This rear cover closes the drive bay of a two-station winding machine and lets both wires in. Heights are from the floor, widths from the middle.

- The opening is 1100 wide, between two legs 50 wide, and runs from the table at 800 to a rail at 975. Legs and rail are flush.
- The legs have M5 threads 575 to each side, at 830 and 970.
- The next cover begins at 1000.
- At 260 to each side and height 905, the cover holds a steel tube, 8 outside, which leads the threading needle forward.
- Outside each tube sits a roller fork, held by two M4 screws 11 to each side of the tube and 1 below it.
- Each wire comes from above and turns forward round its roller, with a pull of up to 20 N.
- Hands lift the cover off for service.
- Motors fed from 230 V run in the bay, and the cover is earthed through its four M5 screws.
- 120 a year.

The wires have to pass with the cover on, so it is a wall and a wire entry in one. It is flat DC01 sheet, 1180 x 190 x 1.5. It laps each leg by 40 and the rail by 20. It stays 5 above the table and 5 below the next cover, so either comes off alone.

Four 5.5 holes meet the legs' M5 threads. At each station an 8.2 hole locates the threading tube, and two 4.5 holes beside it hold the roller fork. Cut in one laser pass, they keep roller and tube in line. A hole of 8 would be as large as the tube itself and leave no play to slide it in. At 8.2 the tube slides in, and sits at most 0.1 off the hole's middle.

The outer edges are broken by 0.3 on both faces, because hands grip them. The sheet is powder coated after the tubes are welded in, but masked under the heads of the four M5 screws, which earth it.

Between the legs the lower edge is free. How far two wires at 20 N draw it inward must be measured.

The model, in FreeCAD:

```python
"""Bay cover, drawn lying on its outer face. Its origin lies midway between the two tubes, 905 above the floor; in the machine y points up and z forward."""

import FreeCAD as App
import Part
from FreeCAD import Vector


def pm(size, middle=0):
    return (middle - size, middle + size)


def grid(xs, ys, zs):
    xs, ys, zs = [v if isinstance(v, (tuple, list)) else (v,) for v in (xs, ys, zs)]
    return [(x, y, z) for x in xs for y in ys for z in zs]


CLEAR = {3: 3.4, 4: 4.5, 5: 5.5, 6: 6.6, 8: 9, 10: 11}
HALF_W = 600
STATION_X = 260
AXIS_Z = 905
STATIONS = (-STATION_X, STATION_X)
SHEET = 1.5
EDGE_BREAK = 0.3  # cut edges that a hand meets
TUBE = 50
HOOD_COVER_X = HALF_W - TUBE / 2
BAY_COVER_ZS = (830, 970)
THREADING_D = 8  # the tube's outside
THREADING_PLAY = 0.2  # lets the tube slide into its hole
FORK_HOLES = grid(pm(11), -1, 0)


def rounded(xs, ys, zs, radius):
    """A block with round upright corners."""
    block = Part.makeBox(xs[1] - xs[0], ys[1] - ys[0], zs[1] - zs[0], Vector(xs[0], ys[0], zs[0]))
    middle = (zs[0] + zs[1]) / 2
    upright = [e for e in block.Edges if abs(e.CenterOfMass.z - middle) < 1e-4]
    return block.makeFillet(radius, upright)


def break_edges(piece):
    """Chamfers all edges of the faces that look up or down."""
    faces = [f for f in piece.Faces if abs(f.normalAt(0, 0).z) > 0.999]
    return piece.makeChamfer(EDGE_BREAK, [e for f in faces for e in f.Edges])


def drill(piece, points, diameter, depth):
    return piece.cut([Part.makeCylinder(diameter / 2, depth, Vector(*p)) for p in points])


low, high = [z - AXIS_Z for z in BAY_COVER_ZS]
cover = rounded(pm(HOOD_COVER_X + 15), (low - 25, high + 25), (0, SHEET), 3)
cover = break_edges(cover)
cover = drill(cover, grid(pm(HOOD_COVER_X), (low, high), 0), CLEAR[5], SHEET)
cover = drill(cover, grid(STATIONS, 0, 0), THREADING_D + THREADING_PLAY, SHEET)
cover = drill(cover, [(x + u, v, 0) for x in STATIONS for u, v, w in FORK_HOLES], CLEAR[4], SHEET)

result = cover
Part.show(result)
```
